Under the base of a pool vacuum, each end of a front wheel's 3 mm steel axle must be held in place, yet come out for cleaning. The part goes up into a round recess 9.4 mm across, whose end is a 2 mm wall with a 3.3 mm hole reached from above; from that hole's centre on the wall's underside, the axle lies 5 mm down and ends 4.5 mm toward the wheel, the wheel's hub starts at 9.6 mm, and a 7 mm wide slot joins the recess to the wheel, with a roof 3.5 mm down that touches the axle's top. A wheel that hits a step loads each axle end with 30 N fore and aft, in chlorinated water and sun; 120,000 are needed a year.

The slot's roof already takes the wheel's upward load, so this part only has to close the axle's bed from below and hold it fore and aft. I mould it in ASA, which stands sun and pool water.

A round post, 9 mm across and 8.2 mm tall, fills the recess. An ST2.9 screw from above bites in its 2.3 mm pilot hole, which runs right through. From the post a nose 6.6 mm wide reaches 8.9 mm toward the wheel and stops 0.7 mm short of the hub.

A 3.1 mm wide groove in the nose takes the axle and leaves it about 0.05 mm of play under the roof. The groove ends 0.3 mm past the axle, so it also stops the axle from wandering. Its side walls are 1.7 mm thick at the root. Under 30 N they bend at about 21 MPa, and the slot's sides stand close behind them.

The groove widens upward and the post narrows upward, so a plain two-part mould releases both.

The model, in build123d:

```python
"""Axle block. Holds one end of a front axle in its groove; the nose points to -X.

The origin lies on the post's axis at its foot, 8.2 mm below the underside of the recess's end wall.
"""

from math import radians, tan
from build123d import *

DRAFT = 1.5
GAP = 0.3  # from the axle's end to the groove's
LEAD_IN = 0.4
PILOT_D = 2.3
AXLE_D = 3
FRONT_WHEEL = (101, 29, 12.5)
FRONT_WHEEL_W, FRONT_AXLE_L = 13, 24
FRONT_BOSS_PITCH = 33
BLOCK_D = 9
BLOCK_Z = 9.3
BLOCK_TOP = 17.5
BLOCK_NOSE_W = 6.6


def slope(angle):
    return tan(radians(angle))


def outline(corners, plane=Plane.XY):
    """A closed outline; a third number rounds that corner."""
    if sum(a[0] * b[1] - b[0] * a[1] for a, b in zip(corners, corners[1:] + corners[:1])) < 0:
        corners = corners[::-1]
    with BuildSketch(plane) as sketch:
        Polygon(*[c[:2] for c in corners], align=None)
        for corner in corners:
            if len(corner) > 2:
                fillet(sketch.vertices().sort_by_distance((*corner[:2], 0))[0], corner[2])
    return sketch.sketch


def turned(profile):
    """A round body about Z from its (radius, height) profile."""
    with BuildPart() as part:
        revolve(outline(profile, Plane.XZ), Axis.Z)
    return part.part


def peg(d, start, end, draft=0.0):
    """A round along Z of diameter d at start, which narrows toward end."""
    return turned([(0, start), (d / 2, start), (d / 2 - abs(end - start) * slope(draft), end), (0, end)])


def socket(d, mouth, floor, draft=0.0):
    """A hole along Z with a lead-in at its mouth."""
    way = 1 if floor > mouth else -1
    return turned([(0, mouth), (d / 2 + LEAD_IN, mouth), (d / 2, mouth + way * LEAD_IN), (d / 2 - abs(floor - mouth) * slope(draft), floor), (0, floor)])


def block(length, width, start, end, draft=0.0):
    """A bar along Z of that size at start, which narrows toward end."""
    shrink = 2 * abs(end - start) * slope(draft)
    with BuildPart() as part:
        for z, less in ((start, 0), (end, shrink)):
            with BuildSketch(Plane.XY.offset(z)):
                Rectangle(length - less, width - less)
        loft(ruled=True)
    return part.part


nose, axle = FRONT_BOSS_PITCH / 2 - FRONT_WHEEL_W / 2 - 1.1, FRONT_WHEEL[2] - BLOCK_Z
with BuildPart() as part:
    add(peg(BLOCK_D, 0, BLOCK_TOP - BLOCK_Z, DRAFT))
    with Locations((-nose / 2, 0)):
        add(block(nose, BLOCK_NOSE_W, 0, axle + 1, DRAFT))
    with Locations((FRONT_AXLE_L / 2 - FRONT_BOSS_PITCH / 2 + GAP - 5, 0)):
        add(block(10, AXLE_D + 0.1, axle - AXLE_D / 2 - 0.05, BLOCK_TOP, -DRAFT), mode=Mode.SUBTRACT)
    add(socket(PILOT_D, BLOCK_TOP - BLOCK_Z, -1), mode=Mode.SUBTRACT)

result = part.part
```
